- A gripper's body is two half shells, parted along the middle. One of these pieces on each flank ties the halves together at their rear end, beside the coupling to the arm.
- Datum: parting line at the shells' rear edge, x forward.
- Threads in the flank: M3, 7 mm deep, at x 7.2, one in each half, 7 mm from the parting.
- The flank is flat for 24 mm to each side of the parting, and rounded to 5 mm at the shells' rear edge. The coupling behind the edge lies 6.5 mm deeper than the flank.
- Load: the halves may pry apart with 200 N.
- It is in reach of hands and wiped daily. 100 a year.

Two screws and a pull between them need no more than a flat plate. I cut it by laser from 2 mm 5052 aluminium.

It is 8 mm along the gripper and 26 mm across the parting, so to each side it stays on the flat of the flank, with 6 mm from each screw to the end beyond it. At a screw the net section is 4.6 x 2 = 9.2 mm², and 200 N gives 22 MPa, far below yield. The pull runs along the middle of the plate's width, so it doesn't bend it edgeways. An M3 x 8 screw passes the plate and uses 6 of the 7 mm of thread.

The holes are 3.4 mm, so the plate ties the halves but does not try to align them. They sit on the plate's middle, so it fits either way round. Its rear end sets the length: it lies 3.2 mm ahead of the shells' rear edge and 0.3 mm off their rounding, too little for a cloth or glove to hook under. At 10 mm long it would stand 0.9 mm off the rounding. A plate of 20 mm with its holes toward the front would run 8.8 mm past the shells and stand free there, 6.5 mm off the coupling, where a cloth or glove can hook under it as the arm moves.

Corners are rounded to 2 mm, and the piece is tumbled, as fingers and cloths pass over it.

The part in FreeCAD (millimetres):

```python
"""Cleat. The origin is the middle of its underside: on the flank, at the parting, 7.2 ahead of the shells' rear edge; x forward, z outward."""

import FreeCAD as App
import Part
from FreeCAD import Vector

CLEAR = {2.5: 2.9, 3: 3.4, 4: 4.5, 5: 5.5, 6: 6.6, 8: 9}
CLEAT = (8, 26, 2)  # so short that its rear end stays on the shells
CLEAT_SCREWS = (0, 7)


def both(v):
    return (-v, v)


def cleat_screw_places(z):
    return [Vector(CLEAT_SCREWS[0], y, z) for y in both(CLEAT_SCREWS[1])]


def make_cleat():
    length, width, thickness = CLEAT
    plate = Part.makeBox(length, width, thickness, Vector(-length / 2, -width / 2, 0))
    corners = [e for e in plate.Edges if e.BoundBox.ZLength > thickness / 2]
    plate = plate.makeFillet(2, corners)
    holes = [Part.makeCylinder(CLEAR[3] / 2, thickness + 2, place) for place in cleat_screw_places(-1)]
    return plate.cut(holes)


result = make_cleat()
Part.show(result)
```
